Each arm carries one motor of a racing quadcopter and is replaced when it breaks. This hand serves two opposite corners: 4,000 a year. Measure along the arm from the craft's centre.

- Motor axis at 107.5 mm. Four M3 button-head screws from below, opposite ones 16 mm apart at -50 degrees to the arm and 19 mm at 40. They are 6 mm long and must enter the motor by 3 mm.
- Thrust: 8.3 N upward.
- Clamped between a flat plate above and 5.5 mm metal bushes below, 6 mm apart, by M3 bolts through the bushes at (15, 1.5) and (28.5, 0). A third M3 bolt passes at (46, 0).
- A 3.8 mm post at (17, 7.1) locates it.
- Four roots share the centre, with this one's boundaries at 40 and -50 degrees.
- From 41 to 52 mm it passes through a tunnel 13 mm wide near its foot and 6.8 mm at its roof.
- The shop can't cut carbon fibre.

I rout this arm from 6 mm phenolic laminate, which the shop can cut and which makes a cheap spare. It is 10 mm wide. Steep bevels narrow the top to 5.4 mm, so it passes the tunnel's roof.

The worst flight stress is at the hole 46 mm out: 8.3 N x 61.5 mm over about 22 mm³ is 23 MPa. A crash will break it before thrust does.

The root is pointed and stops 0.1 mm short of each boundary. A hollow of 2.1 mm radius hooks round the post. The bevels fade out toward the root, which stays square under the clamp.

At the motor, screw heads sink 3 mm, leaving 3 mm of laminate between them and the motor. The two small ears have a 3.5 mm radius, so a closed seat for a 6.2 mm counterbore would leave a 0.4 mm wall. I open those two outward instead.

CAD program (CadQuery, mm):

```python
"""Arm A."""

import math
import cadquery as cq

WHEELBASE = 215
ARM_ANGLE = 50  # from the cross axis
REACH = WHEELBASE / 2
M3_CLEAR = 3.2
OUTER_BOLT = 46  # along the arm: holds the canopy
ARM_BOLTS = ((15, 1.5), (28.5, 0))  # along and across: an arm's own two bolts
ARM_W, ARM_T = 10, 6
TOP_BEVEL, TOP_FLAT = 30, 5.4  # degrees from upright, width left on top
UNDER_BEVEL, UNDER_FLAT = 45, 8
MOTOR_X, MOTOR_Y = 16, 19  # standard 16 x 19 motor pattern
LOBE_R, EAR_R = 5, 3.5  # the pad round the screws
PAD_HOLE, HEAD_D, HEAD_SINK = 6.5, 6.2, 3
EAR_FLARE, EAR_MOUTH = 40, 3  # the head seats in the two small ears open outward
ROOT_GAP = 0.1  # to the planes where the roots meet
POST = (17, 7.1)
HOOK_R = 2.1


def turned(x, y, angle):
    c, s = math.cos(math.radians(angle)), math.sin(math.radians(angle))
    return x * c - y * s, x * s + y * c


def belt(circles):
    """An outline drawn anticlockwise round circles (x, y, r; r < 0 is a hollow): for each, its arc's start, middle, end and r."""
    normals = []
    for (x0, y0, r0), (x1, y1, r1) in zip(circles, circles[1:] + circles[:1]):
        normals.append(math.atan2(y1 - y0, x1 - x0) - math.acos((r0 - r1) / math.hypot(x1 - x0, y1 - y0)))
    arcs = []
    for (x, y, r), a, b in zip(circles, normals[-1:] + normals[:-1], normals):
        sweep = math.copysign(math.copysign(1, r) * (b - a) % math.tau, r)
        arcs.append((*((x + r * math.cos(a + sweep * t), y + r * math.sin(a + sweep * t)) for t in (0, 0.5, 1)), r))
    return arcs


def belt_outline(circles):
    arcs = belt(circles)
    outline = cq.Workplane("XY").moveTo(*arcs[0][0])
    for (_, middle, end, _), after in zip(arcs, arcs[1:] + arcs[:1]):
        outline = outline.threePointArc(middle, end).lineTo(*after[0])
    return outline.close()


def pad_circles(lobe, ear, ear_at=MOTOR_X / 2):
    places = ((0, -MOTOR_Y / 2, lobe), (ear_at, 0, ear), (0, MOTOR_Y / 2, lobe), (-ear_at, 0, ear))
    return [(REACH + turned(x, y, -ARM_ANGLE)[0], turned(x, y, -ARM_ANGLE)[1], r) for x, y, r in places]


def bevel_circles(flat, pad, neck=92):
    """The edge of the flat that a bevel leaves; it swings wide of the root, which stays square."""
    half = flat / 2
    return [(11, 2, 14), (31, -half - 5, -5), (90, -ARM_W, half - ARM_W), *pad, (neck, ARM_W, half - ARM_W), (31, half + 5, -5)]


def root_circle(x, y, r):
    return (*turned(x, y, -ARM_ANGLE), r)


ARM_OUTLINE = [root_circle(2 + ROOT_GAP, 2 + ROOT_GAP, 2), root_circle(7, 2 + ROOT_GAP, 2), (23, -3, 3), (28, -ARM_W / 2 - 6, -6), (90, -ARM_W, -ARM_W / 2),
               *pad_circles(LOBE_R, EAR_R), (92, ARM_W, -ARM_W / 2), (POST[0], ARM_W / 2 + HOOK_R, -HOOK_R), root_circle(1.5 + ROOT_GAP, 19, 1.5)]
ARM_TOP = bevel_circles(TOP_FLAT, pad_circles(TOP_FLAT / 2, EAR_R - 0.4))
ARM_UNDER = bevel_circles(UNDER_FLAT, pad_circles(UNDER_FLAT / 2, EAR_R, MOTOR_X / 2 - HEAD_SINK + 0.1))  # it has run out where the heads bear
ARM_HOLES = [*ARM_BOLTS, (OUTER_BOLT, 0)]
PAD_HOLES = [circle[:2] for circle in pad_circles(0, 0)]
EAR_SEATS = list(zip(pad_circles(0, HEAD_D / 2)[1::2], pad_circles(0, HEAD_D / 2 + EAR_MOUTH * math.sin(math.radians(EAR_FLARE)), MOTOR_X / 2 + EAR_MOUTH)[1::2]))


def bevel(flat, z, depth, angle):
    """The wedge that runs round a flat at height z and leaves the bevel."""
    wide = (abs(depth) + 0.5) * math.tan(math.radians(angle))
    over, arcs = z - math.copysign(0.5, depth), belt([(x, y, r - 0.5 * math.tan(math.radians(angle))) for x, y, r in flat])
    solids = []
    for (x, y, _), (start, middle, end, r), after in zip(flat, arcs, arcs[1:] + arcs[:1]):
        centre = cq.Vector(x, y, 0)
        out = (cq.Vector(*end, 0) - centre) * (wide / r)
        edge = cq.Vector(*end, over)
        section = cq.Face.makeFromWires(cq.Wire.makePolygon([edge, edge + out, cq.Vector(*end, z + depth) + out], close=True))
        sweep_angle = 2 * math.degrees((cq.Vector(*middle, 0) - centre).getAngle(cq.Vector(*end, 0) - centre))
        solids.append(cq.Solid.revolve(section, sweep_angle, centre, cq.Vector(x, y, -r)))
        solids.append(cq.Solid.extrudeLinear(section, cq.Vector(*after[0], 0) - cq.Vector(*end, 0)))
    return cq.Workplane("XY").newObject(solids)


def make_arm_a():
    """Front right and rear left arm."""
    arm = (
        belt_outline(ARM_OUTLINE)
        .extrude(ARM_T)
        .cut(bevel(ARM_TOP, ARM_T, -5, TOP_BEVEL))
        .cut(bevel(ARM_UNDER, 0, 4, UNDER_BEVEL))
    )
    holes = cq.Workplane("XY").pushPoints([*ARM_HOLES, *PAD_HOLES]).circle(M3_CLEAR / 2).extrude(ARM_T)
    heads = cq.Workplane("XY").pushPoints(PAD_HOLES[::2]).circle(HEAD_D / 2).extrude(HEAD_SINK)
    arm = arm.cut(holes).cut(heads)
    for seat in EAR_SEATS:
        arm = arm.cut(belt_outline(seat).extrude(HEAD_SINK))
    return arm.cut(cq.Workplane("XY").center(REACH, 0).circle(PAD_HOLE / 2).extrude(ARM_T))


result = make_arm_a()
```
